The pouch cell in a drone's battery must not rattle in its case, yet it swells with age and must not be squeezed in the middle. Two equal pieces of this part hold it down, one near each end.

- Cell: 28 x 49 mm, 23 g, with edges rounded by 1.2 mm, so its flat top is 25.6 x 46.6 mm.
- Lid: flat, parallel to the cell and 1.0 mm above it.
- The pieces are centred 20 mm to either side of the cell's middle, across its width.
- They must stay in place while the lid is put on, and grip both cell and lid.
- At least 30 mm of the cell's length must stay free between them.
- 200,000 pieces a year.

Foam tape with adhesive on both faces holds, cushions and needs no tool to fit, so a die-cut strip is enough.

The foam is 1.5 mm thick for a gap of 1.0 mm. Squeezed by a third, it still presses when cell or case comes out a little thin, and it can give further as the cell grows.

Each strip is 24 x 5 mm. The width stays on the cell's 25.6 mm flat, clear of the rounded edges, where the tape would peel. The 5 mm length leaves 40 - 5 = 35 mm free in the middle, where a pouch swells most. Corners of 1 mm radius lift less readily than sharp ones when the liner is pulled off.

CAD program (build123d, mm):

```python
"""Cell tape."""

from functools import cache
from build123d import *

PAD_CORNER = 1
CELL_TAPE = (24, 5, 1.5)


def outline(corners):
    """A polygon; a third number rounds that corner."""
    points = [corner[:2] for corner in corners]
    clockwise = sum(a[0] * b[1] - b[0] * a[1] for a, b in zip(points, points[1:] + points[:1])) < 0
    with BuildSketch() as sketch:
        Polygon(*(points[::-1] if clockwise else points), align=None)
        for x, y, *radius in corners:
            if radius and radius[0]:
                fillet(sketch.vertices().sort_by_distance((x, y, 0))[0], radius[0])
    return sketch.face()


def span(x0, x1, y0, y1, radius=0):
    return outline([(x0, y0, radius), (x1, y0, radius), (x1, y1, radius), (x0, y1, radius)])


def plate(wide, long, radius=0, x=0, y=0):
    return span(x - wide / 2, x + wide / 2, y - long / 2, y + long / 2, radius)


def pad(sketch, start, end, draft=0, along="Z", mode=Mode.ADD):
    """Extrudes a sketch between two places on an axis; with draft it narrows toward the end."""
    plane, sign = {"X": (Plane.YZ, 1), "Y": (Plane.XZ, -1), "Z": (Plane.XY, 1)}[along]
    solid = extrude(sketch, abs(end - start), taper=draft, mode=Mode.PRIVATE)
    if (end - start) * sign < 0:
        solid = solid.mirror(Plane.XY)
    add(plane.offset(start * sign) * solid, mode=mode)


@cache
def make_cell_tape():
    with BuildPart() as tape:
        pad(plate(*CELL_TAPE[:2], PAD_CORNER), 0, CELL_TAPE[2])
    return tape.part


result = make_cell_tape()
```
